The wall of an atomizer's cap lets air in and is turned by hand to set how much. z = 0 is its foot, standing on a plastic ring.

- Outside 24 mm, matt black; height at most 20 mm.
- It slides over a deck wall 20.8 mm across, which ends at z 8.5, and turns on two O-rings with 1 mm cord, in grooves 19.3 mm in diameter at z 1.1 and 3.7. Squeeze about 15%.
- Two opposite ramps in the deck, 8.5 mm wide, rise inward at 45° from z 5. Air enters there: at least 40 mm² at the wall when open, shut within 90° of turn.
- The dome's spigot, 21.04 mm across, goes 3 mm into the top and must stay there. Its lower inside edge is at radius 9.5.
- Live terminals reach radius 8.5 at z 13.6; keep the spigot 1 mm away.
- 10,000 a year.

A bore of 21 mm answers three neighbours: it leaves 0.85 mm for the 1 mm cords, 0.1 mm round the deck, and a 0.04 mm press fit for the spigot. With 24 mm outside, the wall is 1.5 mm.

It is 304, turned from tube and coated black on the outside only, so that the fits stay bare.

A 20 mm saw cuts each slot in one plunge, 2.5 mm high from z 6. At the bore the slots are 10.5 mm wide, 52.5 mm² together, of which 42.5 face the ramps. Slot and ramp span 30° and 24° each side of centre, so 54° of turn shuts them. The slots lie above both O-rings and never cross them when the cap goes on.

The height of 17.4 mm puts the spigot's edge at z 14.4, about 1.2 mm from the terminals. Lead-ins of 0.3 mm at both ends of the bore help the rings and the spigot in.

CAD program (CadQuery, mm):

```python
"""Sleeve."""

import cadquery as cq

OUTER_D = 24
BORE_D = 21                           # sleeve's bore
EDGE = 0.2                            # broken edges
SLEEVE_H, LEAD_IN = 17.4, 0.3
SLOT_Z, SLOT_H, SAW_D, SAW_X = 6, 2.5, 20, 17.6

sleeve = (
    cq.Workplane("XY")
    .circle(OUTER_D / 2)
    .circle(BORE_D / 2)
    .extrude(SLEEVE_H)
    .edges(cq.selectors.RadiusNthSelector(0))
    .chamfer(LEAD_IN)
    .edges(cq.selectors.RadiusNthSelector(-1))
    .chamfer(EDGE)
)

# air slots
slots = (
    cq.Workplane("XY", origin=(0, 0, SLOT_Z))
    .pushPoints([(SAW_X, 0), (-SAW_X, 0)])
    .circle(SAW_D / 2)
    .extrude(SLOT_H)
)

result = sleeve.cut(slots)
```
